- Job: close the back of a camera block and hang it on a tilt motor. Origin: camera centre; x right seen from the front, y up, z forward.
- Camera: 40 × 40 mm, corners R7; rear face at z -6.75 with M2 threads on a 26 mm square. A loose board, 32 × 32 × 1.6 mm, lies on that face, notched at the top for the SMA socket's flange.
- Motor: 30 mm across, axis x, turning face at x -24. Four M2.5 threads on 11.5 (y) × 8 mm, spigot 6.8 mm, locating hole 2.5 mm at y 11. Four wires leave its shaft and end in a plug, 7.3 × 2.4 mm end on.
- Motor cup: 33.6 mm across, ends at x -37.2. Its stop lug, 1.6 mm long, lies 15 to 33° behind the bottom. Tilt: ±90°.
- Ports: USB-C at x 18.7, z -11.2; buttons on top at x -7.7 and -2.2, z -10.5; SMA socket on top at x 5.5, z -11.3, with 8 mm hexagonal flange and 8.4 mm ring nut; four-pin strip behind at x 5; speaker holes in the side at x -20, within y ±3.8 and z 11.5 to 14.8, to be left open to the air. Behind, four 2 mm holes for accessories on 24 (x) × 16 mm.
- Load: 50 N down on the camera.
- 500 a year.

Cover and motor sleeve are one piece, so no further joint lies between the camera's screws and the motor's. Printed PA12 allows the hooked shape. The sleeve's axis is upright in the build, which keeps its bore and stop track round.

The sleeve clears the motor by 0.3 mm and the cup by 0.5 mm. Its 2.5 mm floor takes the rotor's spigot, a peg and four screws. A 198° track gives the lug its 180° of travel.

Ahead of the cover's rim the sleeve stops 0.8 mm short of the camera, which therefore slides straight in from the front. Four posts press the loose board onto the camera's rear face; the rim stays 0.2 mm clear, so that the posts bear first.

The antenna's wall is thickened to 3.7 mm. A hexagonal pocket keeps the socket from turning, and the ring nut lies sunk on the remaining 2.1 mm. The USB-C opening has a 1 mm recess for the plug's moulding. A groove leads the wires inside.

The part in build123d (millimetres):

```python
"""Head. The cube's rear cover, in one piece with the sleeve over the pitch rotor."""

from math import cos, radians, sin
from build123d import *

PLAY, RUN_GAP = 0.3, 0.5  # a side, at printed faces that stand still, and that pass each other
RIM_GAP = 0.2  # the cover stops short of the camera's rear face, so that its posts clamp the board
LEAD_IN = 0.4
M2_CLEAR, M25_CLEAR = 2.4, 2.9
M25_HEAD = 4.7
CAP_SEAT_D = 4.6  # counterbore for an ISO 4762 M2 head
CUBE_X = 4.5  # the camera's centre, from the upright axis that CUP_X is measured from
PITCH_TRAVEL = 90
YAW_D, YAW_STACK = 35, 6
PITCH_D, PITCH_STACK = 30, 8
PILOT_D = 6.8
LID_Z = 14.3
CASE_T = 1.2
ROTOR_PCD = {YAW_D: 16, PITCH_D: 14}
ROTOR_HOLE_ANGLE = 35
CLOCK_R, CLOCK_D, CLOCK_H = 11, 2.5, 1.6  # a hole in the rotor's face, and the height of the peg that clocks it
ROTOR_SINK = 0.5
YAW_L, PITCH_L = (stack + LID_Z + CASE_T for stack in (YAW_STACK, PITCH_STACK))
FOUR_WAY = (4, 1.5, 4.6, 3.2)
RECESS = 0.5
END_WALL = 2.5
CUP_D = 33.6
CUP_X = -46
CUP_L = 13.3
PITCH_FACE_X = CUP_X + RECESS + END_WALL + PITCH_L
SEAM_X = CUP_X + CUP_L
PITCH_LUG, PITCH_LUG_L = (15, 33), 1.6  # degrees behind the bottom
FLOOR_T = 2.5  # a rotor screw enters 2 mm, and its tip stays 0.9 from the coils
CUBE, CUBE_R, SCREW_PITCH = 40, 7, 26
BEZEL_L, FRAME_L, REAR_L = 8.5, 16.5, 11.5
FRONT_Z = (BEZEL_L + FRAME_L + REAR_L) / 2
FRAME_FRONT = FRONT_Z - BEZEL_L
FRAME_REAR = FRAME_FRONT - FRAME_L
CORNERS = [(x * SCREW_PITCH / 2, y * SCREW_PITCH / 2) for x in (-1, 1) for y in (-1, 1)]
POST_D, POST_HEAD_D, POST_FLOOR = 4.4, 6.6, 1.4
REAR_WALL, BACK_T, REAR_SEAT = 1.8, 1.8, 4.5
SLEEVE_GAP = 0.8
NOTCH_L, NOTCH_W, NOTCH_Z = 2.2, (9, 12), 11.3  # lets the speaker's sound out
GROOVE_W, GROOVE_X, KEYHOLE_L = 5, -22.6, 7  # the camera lead's way
ACCESSORY_HOLES, ACCESSORY_D = [(x, y) for x in (-12, 12) for y in (-8, 8)], 2
PORT_X = 5
PORT_SLOT = (14.2, 3.2)
USB_Z, USB_RECESS, USB_OPENING, USB_RECESS_DEPTH = -11.2, (13, 6.8), (9.6, 3.8), 1
BUTTONS_X = (-7.7, -2.2)
BUTTON_Z = -10.5
BUTTON_HOLE_D = 3.2
SMA_X = 5.5
SMA_Z = -11.3
SMA_D = 6.35
SMA_FLANGE = 2
SMA_AF = 8
SMA_NUT_D = 8.4
SMA_NUT_T = 1.6
SMA_WALL, SMA_BOSS_W = 3.7, 12.4  # the wall is thickened between a pocket that keys the flange and a seat for the ring nut
SMA_Y = CUBE / 2 - SMA_WALL
INTERFACE_T = 1.6
INTERFACE_Z = FRAME_REAR - INTERFACE_T
CUT = Mode.SUBTRACT


def block(x0, x1, y0, y1, z0, z1, mode=Mode.ADD):
    """A box between two corners."""
    with Locations((x0, y0, z0)):
        Box(x1 - x0, y1 - y0, z1 - z0, align=Align.MIN, mode=mode)


def rod(d, z0, z1, mode=Mode.ADD):
    """A cylinder along z at each current location."""
    with Locations((0, 0, (z0 + z1) / 2)):
        Cylinder(d / 2, z1 - z0, mode=mode)


def section(*points, plane=Plane.XZ):
    """A closed outline of straight lines; on the default plane its points are (radius, z)."""
    with BuildSketch(plane) as outline:
        Polygon(*points, align=None)
    return outline.sketch


def ring(r0, r1, z0, z1, start=0):
    """The section of a ring, turned about z to the angle where a sector starts."""
    return section((r0, z0), (r1, z0), (r1, z1), (r0, z1), plane=Plane.XZ.rotated((0, 0, start)))


def rounded(x0, x1, y0, y1, r, z=0):
    """A rectangle with round corners, level at z."""
    with BuildSketch(Plane.XY.offset(z)) as outline:
        with Locations(((x0 + x1) / 2, (y0 + y1) / 2)):
            RectangleRounded(x1 - x0, y1 - y0, r)
    return outline.sketch


def square(size, z=0):
    """A square whose corners are concentric with the cube's."""
    return rounded(-size / 2, size / 2, -size / 2, size / 2, CUBE_R - (CUBE - size) / 2, z)


def countersink(d, head, depth, sunk=0):
    """A hole down from each current location, for a 90 degree head that lies `sunk` below it."""
    with Locations((0, 0, -sunk)):
        CounterSinkHole(d / 2, head / 2, depth, counter_sink_angle=90)
    if sunk:
        rod(head, -sunk, 0, CUT)


def rotor_holes(d):
    return GridLocations(ROTOR_PCD[d] * cos(radians(ROTOR_HOLE_ANGLE)), ROTOR_PCD[d] * sin(radians(ROTOR_HOLE_ANGLE)), 2, 2)


def clock_peg():
    """Stands on a rotor's seat, in the rotor's own frame"""
    r = (CLOCK_D - PLAY) / 2
    with BuildPart() as peg:
        with Locations((CLOCK_R, 0, 0)):
            rod(2 * r, -1, CLOCK_H)
        chamfer(peg.edges().sort_by(Axis.Z)[-1], LEAD_IN)
    return peg.part


half, sleeve_r, bore = CUBE / 2, CUP_D / 2, PITCH_D / 2 + PLAY
mouth, face, end = SEAM_X + RUN_GAP - CUBE_X, PITCH_FACE_X - CUBE_X, -half - SLEEVE_GAP
back, seat, rim = -FRONT_Z + BACK_T, -FRONT_Z + REAR_SEAT, FRAME_REAR - RIM_GAP
sleeve_plane, peg = Plane(origin=(0, 0, 0), x_dir=(0, -1, 0), z_dir=(1, 0, 0)), clock_peg()
with BuildPart() as sleeve:  # along z; angles run from the bottom toward the rear
    revolve(section((bore + LEAD_IN, mouth), (sleeve_r, mouth), (sleeve_r, -half + 1), (0, -half + 1), (0, face), (bore, face), (bore, mouth + LEAD_IN)), Axis.Z)
    # the track of the cup's stop lug
    revolve(ring(bore - 1, sleeve_r + 1, mouth, mouth + PITCH_LUG_L, PITCH_LUG[0] - PITCH_TRAVEL), Axis.Z, PITCH_LUG[1] - PITCH_LUG[0] + 2 * PITCH_TRAVEL, mode=CUT)
with BuildPart() as head:
    add(sleeve_plane * sleeve.part)
    block(end, 0, -half, half, rim, half, CUT)
    extrude(square(CUBE, -FRONT_Z), REAR_L - RIM_GAP)
    chamfer(head.faces().sort_by(Axis.Z)[0].edges(), PLAY)
    extrude(square(CUBE - 2 * REAR_WALL, back), REAR_L - BACK_T, mode=CUT)
    extrude(section((end - NOTCH_L, -NOTCH_W[0] / 2), (end, -NOTCH_W[1] / 2), (end, NOTCH_W[1] / 2), (end - NOTCH_L, NOTCH_W[0] / 2),
                    plane=Plane.XY.offset(NOTCH_Z)), sleeve_r, dir=(0, 0, 1), mode=CUT)
    # the rotor's pilot, peg and screws, a keyhole that passes the lead's plug, and the lead's way into the cover
    add(Plane(origin=(face, 0, 0), x_dir=(0, 1, 0), z_dir=(-1, 0, 0)) * peg)
    block(face, end, -GROOVE_W / 2, GROOVE_W / 2, -KEYHOLE_L, 0, CUT)
    with Locations(sleeve_plane):
        rod(PILOT_D + 0.4, face, end, CUT)
        rod(ROTOR_PCD[PITCH_D] + M25_HEAD + 0.6, face + FLOOR_T, REAR_WALL - half, CUT)
    with Locations(sleeve_plane.offset(face + FLOOR_T)), rotor_holes(PITCH_D):
        countersink(M25_CLEAR, M25_HEAD, FLOOR_T, ROTOR_SINK)
    block(GROOVE_X, -half + REAR_WALL, -GROOVE_W / 2, GROOVE_W / 2, INTERFACE_Z - FOUR_WAY[3], 0, CUT)
    # posts that clamp the interface board to the frame
    with Locations(*CORNERS):
        rod(POST_HEAD_D, back, seat + POST_FLOOR)
        rod(POST_D, back, INTERFACE_Z)
    with Locations(*ACCESSORY_HOLES):
        rod(4.6, back, back + 2)
        rod(ACCESSORY_D, -FRONT_Z, back + 2, CUT)
    with Locations(*CORNERS):
        rod(CAP_SEAT_D, -FRONT_Z, seat, CUT)
        rod(M2_CLEAR, seat, INTERFACE_Z, CUT)
    # rear socket, with a lead-in on the inside
    with BuildSketch(Plane.XY.offset(-FRONT_Z)):
        with Locations((PORT_X, 0)):
            SlotOverall(*PORT_SLOT, rotation=90)
    extrude(amount=BACK_T, mode=CUT)
    chamfer(head.edges(Select.LAST).group_by(Axis.Z)[-1], 2 * LEAD_IN)
    # USB-C, in a recess for the plug's moulding; inside, its opening runs on to the rim, so that the cube goes in straight
    for size, depth in ((USB_RECESS, USB_RECESS_DEPTH), (USB_OPENING, REAR_WALL)):
        with BuildSketch(Plane.YZ.offset(half)):
            with Locations((0, USB_Z)):
                SlotOverall(*size)
        extrude(amount=-depth, mode=CUT)
    block(half - REAR_WALL, half - USB_RECESS_DEPTH, -USB_OPENING[0] / 2, USB_OPENING[0] / 2, USB_Z, rim, CUT)
    # two buttons, and the antenna socket: a hexagonal pocket keys its flange, and its ring nut lies sunk under the antenna's foot
    block(SMA_X - SMA_BOSS_W / 2, SMA_X + SMA_BOSS_W / 2, SMA_Y, half - 1, back, rim)
    block(SMA_X - SMA_BOSS_W / 2, SMA_X + SMA_BOSS_W / 2, SMA_Y - SMA_FLANGE, SMA_Y, back, INTERFACE_Z - PLAY)
    with BuildSketch(Plane.XZ.offset(-half)):
        with Locations(*[(x, BUTTON_Z) for x in BUTTONS_X]):
            Circle(BUTTON_HOLE_D / 2)
        with Locations((SMA_X, SMA_Z)):
            Circle(SMA_D / 2 + PLAY / 2)
    extrude(amount=SMA_WALL + SMA_FLANGE, mode=CUT)
    with BuildSketch(Plane.XZ.offset(-SMA_Y)):
        with Locations((SMA_X, SMA_Z)):
            RegularPolygon(SMA_AF / 2 + PLAY / 2, 6, major_radius=False)
    extrude(amount=SMA_FLANGE, mode=CUT)
    with BuildSketch(Plane.XZ.offset(-half)):
        with Locations((SMA_X, SMA_Z)):
            Circle(SMA_NUT_D / 2 + PLAY)
            Rectangle(SMA_NUT_D / 2, SMA_NUT_D, align=(Align.CENTER, Align.MIN))
    extrude(amount=SMA_NUT_T, mode=CUT)

result = head.part
```
